A gantry leg is a closed box that is never taken apart, and this is its front wall. Positions (out, up) count from the lower corner on the bed's side.

- The leg is 167 mm deep and 633 mm high. The beam's seat on top reaches 110 mm inward past the leg and needs support there.
- When the carriage speeds up, this wall takes 1.2 kN sideways, 805 mm up. The leg is held 260 mm up.
- A sheet cover closes the outer side. It has four M5 screws, at 37.5, 222.5, 407.5 and 592.5 mm up.
- A cable housing covers the lowest 310 mm of the front. A loom of 110 x 35 mm enters the leg behind it, centred at (82, 40).
- A safety edge 300 mm long goes above the housing, centred 105 mm out, on two M5 screws 180 mm apart. Two 5 mm leads pass through the wall at its middle: one comes from the safety relay, the other goes on to the edge at the leg's back.
- 30 a year.

The cover's screws set the thickness. They go into the wall's edge, and 12.7 mm plate leaves 3.8 mm of steel on each side of an M5 thread. No flange or nut strip is needed.

Strength follows easily. The side load bends the wall by 1,200 x (805 - 260) = 654 N m. On a 167 mm width that is 654,000 / (12.7 x 167² / 6) = 11 MPa.

The upper inner corner widens into a gusset, 100 mm inward over the top 182 mm. It supports the overhanging seat and is part of the same laser cut, so it needs no weld of its own.

The loom passes a window of 126 x 46 mm. This lies below the point where the leg is held, away from the bending.

The safety edge sits between 322 and 622 mm, clear of the housing. Its two leads take 10 mm side by side and share a 13 mm hole. S235 suits the welded box.

The part in FreeCAD (millimetres):

```python
"""Right front wall."""

import FreeCAD as App
import Part
from FreeCAD import Vector

T13 = 12.7
PX, PZ = Vector(1, 0, 0), Vector(0, 0, 1)


def row(count, pitch, middle=0):
    return [middle + pitch * (k - (count - 1) / 2) for k in range(count)]


LEG_Z = 485
LEG_W = 167
BEAM_Z = 1150
FACED = 16  # what is left of a 19 mm plate where it is milled after welding
LEG_H = BEAM_Z - 2 * FACED - LEG_Z
GUSSET_W, GUSSET_H = 100, 182
COVER_SCREW_ZS = row(4, 185, 315)
EDGE_X = 105
SHORT_EDGE = 300
EDGE_TOP = 622
EDGE_LEAD = 472
TOE_WINDOW, TOE_WINDOW_AT = (126, 46), (82, 40)


def drill(shape, spots, d, depth=2 * T13, way=PZ):
    """Holes into the face that looks along way."""
    return shape.cut([Part.makeCylinder(d / 2, depth, Vector(*p), -way) for p in spots])


def window(shape, size, centre, r=10, reach=30):
    w, h = size
    x, y = centre
    box = Part.makeBox(w, h, 2 * reach, Vector(x - w / 2, y - h / 2, -reach))
    corners = [e for e in box.Edges if e.BoundBox.ZLength > reach]
    return shape.cut(box.makeFillet(r, corners))


def leg_wall():
    """Front or back wall with its gusset, tapped in its outer edge for the cover."""
    points = [(0, 0), (LEG_W, 0), (LEG_W, LEG_H), (-GUSSET_W, LEG_H), (0, LEG_H - GUSSET_H), (0, 0)]
    outline = Part.makePolygon([Vector(x, y, -T13 / 2) for x, y in points])
    plate = Part.Face(outline).extrude(Vector(0, 0, T13))
    return drill(plate, [(LEG_W, z, 0) for z in COVER_SCREW_ZS], 5, 13, PX)


def edge_holes(length):
    return row(length // 200 + 1, 180)


def edge_seat(shape, x, length):
    """Holes for a safety edge and its leads."""
    shape = drill(shape, [(x, EDGE_TOP - length / 2 + v, T13) for v in edge_holes(length)], 5)
    return drill(shape, [(x, EDGE_LEAD, T13)], 13)


wall = leg_wall()
wall = edge_seat(wall, EDGE_X, SHORT_EDGE)
wall = window(wall, TOE_WINDOW, TOE_WINDOW_AT)

result = wall
Part.show(result)
```
